On top of a vehicle's mast sits a laser scanner that must be set level, with a small beacon behind it. Design the plate that carries both.

Datum: the mast's axis and its top; X forward.

- The mast is a 100 mm square tube and is welded to the plate.
- An arm, 40 mm square, runs forward from the tube, flush with its top. Nothing may stick out below the plate there.
- Two upright gussets at Y ±35 reach back from the tube to X -96.
- The scanner stands on three M6 studs at a radius of 74 mm, the first at 0°. Its cable comes up the middle through a grommet for a 24 mm hole.
- The beacon is 44 mm wide and needs a 22.5 mm hole, with a 28 mm nut below. It must stay behind X -53.

The scanner weighs 3.3 kg. Dry hall, 20 a year.

The studs need thread without anything below the plate, because the first one stands right over the arm. The plate is therefore 6 mm thick and tapped M6, which gives six turns.

It is flat S235, laser-cut to 250 x 170 mm with 20 mm corners, tumbled and welded to the tube.

The beacon sits at X -100. There its nut clears the tube by 36 mm and fits between the two gussets, which support this overhang. Its 44 mm head ends 3 mm inside the rear edge and 25 mm behind the scanner's limit.

The width of 170 mm leaves about 21 mm outside the two rear studs. The 24 mm hole in the middle takes the cable's grommet. With 3.3 kg on three studs, stress isn't an issue. The plate is painted with the mast.

The model, in FreeCAD:

```python
"""Mast head."""

import FreeCAD as App
import Part
from FreeCAD import Vector
from math import cos, radians, sin

PLATE_WAY = 24
PANEL_HOLE = 22.5
HEAD_X = (-125, 125)
HEAD_Y = 85
HEAD_T = 6
LEVEL_R = 74
BEACON_X = -100


def ring(d, count, start=0):
    """Points on a pitch circle."""
    return [(d / 2 * cos(radians(start + 360 * k / count)), d / 2 * sin(radians(start + 360 * k / count))) for k in range(count)]


def plate(u, v, t, r):
    """A plate between two pairs of limits, with rounded corners."""
    box = Part.makeBox(u[1] - u[0], v[1] - v[0], t, Vector(u[0], v[0], 0))
    corners = [e for e in box.Edges if e.BoundBox.ZLength > t / 2]
    return box.makeFillet(r, corners)


def holes(points, d):
    """Round holes through the head."""
    return [Part.makeCylinder(d / 2, HEAD_T + 2, Vector(x, y, -1)) for x, y in points]


def make_mast_head():
    head = plate(HEAD_X, (-HEAD_Y, HEAD_Y), HEAD_T, 20)
    cutters = holes([(0, 0)], PLATE_WAY)
    cutters += holes(ring(2 * LEVEL_R, 3), 6)
    cutters += holes([(BEACON_X, 0)], PANEL_HOLE)
    return head.cut(cutters)


result = make_mast_head()
Part.show(result)
```
